Behind a robot vacuum's brush roller, fine dirt slips past over hard floor. A strip is needed that scrapes it back into the roller, and on which the floating brush head then rests.

- Datum: the head's pivot line. The roller's axis lies 44.7 mm behind it.
- The head's sole is flat and 4 mm above the floor when the roller just touches. Its opening is 157 mm long and ends 60.4 mm behind the pivot. The flat goes on to 69.9 mm.
- The head should come to rest when the roller has pressed in by about 1 mm.
- Load on the strip: up to 10 N, sliding at 0.3 m/s on tile, wood and grit, with some damp.
- 50,000 a year.

The section is the same from end to end, so this is an extruded profile cut to 156 mm, just inside the opening's length. EPDM bends over grit and stands damp.

The lip's depth sets how hard the roller works. It hangs 2.8 mm below a sole that is 4 mm up, which leaves 1.2 mm. The head sinks by that much at the lip, 61 mm behind the pivot. The roller then sinks 1.2 × 44.7 / 61 = 0.9 mm.

The lip tapers from 1.2 to 0.9 mm, which spreads its flexing toward the tip, though it still bends most at the foot. Its edge offers 156 × 0.9 = 140 mm², and 10 N gives only 0.07 MPa. A foot 4.5 mm wide and 1 mm thick gives it a bonding face, well within the 9.5 mm flat. Wear of the tip lets the roller dig deeper, so the strip's life is to be tested.

The model, in CadQuery:

```python
"""Guard lip. A rubber profile along x that scrapes dirt into the roller. The head rides on it once the roller presses 0.9 into the floor.
The origin is on the sole, at the middle of the lip's front face, 60.7 behind the pivot line; +y leads backward and +z up."""

import cadquery as cq

LIP_L, LIP_SECTION = 156, [(0, 0), (4.5, 0), (4.5, -1), (1.2, -1), (0.9, -2.8), (0, -2.8)]

result = cq.Workplane("YZ").polyline(LIP_SECTION).close().extrude(LIP_L / 2, both=True)
```
